A printer's operating console sits in the upper right front of its cabinet. This skin panel carries it and turns the corner. Datum: seam to the left-hand panel, top of the lower rail, outer front face.
- The left panel ends at x -2 mm. The cabinet's side face is at x 730, its corner radius 50; the side panel starts 56 mm back.
- Upper rail's top: z 896. M6 holes in the rails, 45 mm back: x 100, 320 and 540 below; 60, 360 and 654 above.
- Computer, 4.4 kg: middle at x 332, z 572; body 337 x 253 mm, bezel 375 x 291 mm; M4 threads at ±179.5 and ±137.5 mm.
- Six 22 mm buttons: z 350, x 172 to 492. Emergency stop: x 81, z 620.
- Keyboard opening: x 132 to 532, z 98 to 270. The keyboard's sheet-steel box, x 128 to 536 and z 92 to 274, is welded to the panel's back round it.
- A cover sheet's M6 studs: x 70 and 570, z 30 and 760.
- 40 a year.

One sheet of 2 mm DC01 forms both front and corner, so no seam runs down the edge. It is laser-cut, rolled to the 50 mm radius and folded, then powder coated after welding.

Flanges at top and bottom, 57 mm deep, lie on the two rails and reach 12 mm past the screws, which don't show on the front. They stop 2 mm short of the curve, behind relief cuts, because a straight fold can't run on round a corner. The left edge has a 20 mm fold that stiffens it and leaves a 4 mm gap to the next panel.

The computer's opening is 339 x 255 mm: 1 mm free round its body, and 18 mm of sheet behind the bezel for its four screws. Buttons and emergency stop have standard 22.3 mm holes.

The cover sheet's M6 studs pass through 10 mm holes, so that all four fit at once even if they stand slightly off.

The part in FreeCAD (millimetres):

```python
"""Console panel. The origin is on the floor, in the middle of the cabinet's front; the brief's datum lies at x 570, y 0, z 1580."""

import math
import FreeCAD as App
import Part
from FreeCAD import Vector

X, Y, Z = Vector(1, 0, 0), Vector(0, 1, 0), Vector(0, 0, 1)
BOTH = (-1, 1)
HALF_W, TOP, CORNER_R = 1300, 2480, 50
SEAM_R = 570
SHEET, GAP = 2, 4
LIP = 20
FLANGE = 57
SCREW_IN = 45
CORNER_END = CORNER_R + SHEET
WAIST_Z = (1530, 1580)
FASCIA_TOP = 2357
CONSOLE_X = 902
SCREEN_Z = 2152
BEZEL = (375, 291)
BUTTON_Z, BUTTON_PITCH, DEVICE_HOLE = 1930, 64, 22.3  # IEC 60947-5 holes
STOP_AT = (651, 2200)
FLAP_HALF = 198
FLAP_Z = (1682, 1848)
RAIL_SCREW_X = (630, 930, 1224)
CLEARANCE = {3: 3.4, 4: 4.5, 5: 5.5, 6: 6.6, 8: 9, 10: 11, 12: 13.5}


def about(middle, size):
    return middle - size / 2, middle + size / 2


def corners(u, v, at=(0, 0)):
    return [(at[0] + i * u, at[1] + j * v) for i in BOTH for j in BOTH]


def rounded(outline):
    """A face from an outline of (point, corner radius); round corners are square ones."""
    ends = []
    for k, (point, r) in enumerate(outline):
        before = (outline[k - 1][0] - point).normalize()
        after = (outline[(k + 1) % len(outline)][0] - point).normalize()
        middle = point + (before + after) * (r * (1 - math.sqrt(0.5)))
        ends.append((point + before * r, middle, point + after * r))
    edges = []
    for k, (start, middle, end) in enumerate(ends):
        edges.append(Part.LineSegment(ends[k - 1][2], start).toShape())
        if outline[k][1]:
            edges.append(Part.Arc(start, middle, end).toShape())
    return Part.Face(Part.Wire(edges))


def block(x, y, z):
    return Part.makeBox(max(x) - min(x), max(y) - min(y), max(z) - min(z), Vector(min(x), min(y), min(z)))


def window(y, size, at, r):
    (x0, x1), (z0, z1) = about(at[0], size[0]), about(at[1], size[1])
    outline = [(Vector(x, min(y), z), r) for x, z in ((x0, z0), (x1, z0), (x1, z1), (x0, z1))]
    return rounded(outline).extrude(Y * (max(y) - min(y)))


def bore(y, d, at):
    return [Part.makeCylinder(d / 2, max(y) - min(y), Vector(x, min(y), z), Y) for x, z in at]


def flange(x, z, way, depth):
    """A flange at height z, its short leg running along way (1 up, -1 down)."""
    outline = [
        (0, z + way * 3 * SHEET, 0),
        (0, z, 2 * SHEET),
        (depth, z, 0),
        (depth, z + way * SHEET, 0),
        (SHEET, z + way * SHEET, SHEET),
        (SHEET, z + way * 3 * SHEET, 0),
    ]
    return rounded([(Vector(x[0], v, w), r) for v, w, r in outline]).extrude(X * (x[1] - x[0]))


def corner_pan(seam, z):
    """A panel from a seam round the cabinet's corner, with relieved flanges on its flat."""
    edge, end = seam + GAP / 2, HALF_W
    outline = [
        (edge, LIP, 0),
        (edge, 0, 2 * SHEET),
        (end, 0, CORNER_R),
        (end, CORNER_END, 0),
        (end - SHEET, CORNER_END, 0),
        (end - SHEET, SHEET, CORNER_R - SHEET),
        (edge + SHEET, SHEET, SHEET),
        (edge + SHEET, LIP, 0),
    ]
    pan = rounded([(Vector(u, v, z[0]), r) for u, v, r in outline]).extrude(Z * (z[1] - z[0]))
    relief = (edge + 2 * SHEET, end - CORNER_R)
    flanges = []
    for level, way in zip(z, (1, -1)):
        pan = pan.cut(block(relief, (0, SHEET), (level, level + way * 2.5 * SHEET)))
        flanges.append(flange((relief[0] + SHEET, relief[1] - SHEET), level, way, FLANGE))
    return pan.fuse(flanges).removeSplitter()


BUTTONS_AT = [(CONSOLE_X + (k - 2.5) * BUTTON_PITCH, BUTTON_Z) for k in range(6)]
FLAP_OPENING = (about(CONSOLE_X, 2 * FLAP_HALF + GAP), (FLAP_Z[0] - GAP, FLAP_Z[1] + GAP / 2))
STUD_X, STUD_HOLE = (640, 1140), 10
WAIST_SCREW_X = (670, 890, 1110)
STUDS_AT = [(x, z) for x in STUD_X for z in (WAIST_Z[1] + 30, FASCIA_TOP - 17)]
COMPUTER_SCREWS_AT = corners(BEZEL[0] / 2 - 8, BEZEL[1] / 2 - 8, (CONSOLE_X, SCREEN_Z))


def console_openings(y, screen):
    return [
        window(y, screen, (CONSOLE_X, SCREEN_Z), 2),
        *bore(y, DEVICE_HOLE, [*BUTTONS_AT, STOP_AT]),
        block(FLAP_OPENING[0], y, FLAP_OPENING[1]),
    ]


def flange_holes(xs, z, length):
    return [Part.makeCylinder(CLEARANCE[6] / 2, length, Vector(x, SCREW_IN, z), Z) for x in xs]


panel = corner_pan(SEAM_R, (WAIST_Z[1], TOP - SHEET))
cuts = console_openings((0, SHEET), (BEZEL[0] - 36, BEZEL[1] - 36))
cuts += bore((0, SHEET), STUD_HOLE, STUDS_AT)
cuts += bore((0, SHEET), CLEARANCE[4], COMPUTER_SCREWS_AT)
cuts += flange_holes(WAIST_SCREW_X, WAIST_Z[1], SHEET)
cuts += flange_holes(RAIL_SCREW_X, TOP - 2 * SHEET, 2 * SHEET)

result = panel.cut(cuts).removeSplitter()
Part.show(result)
```
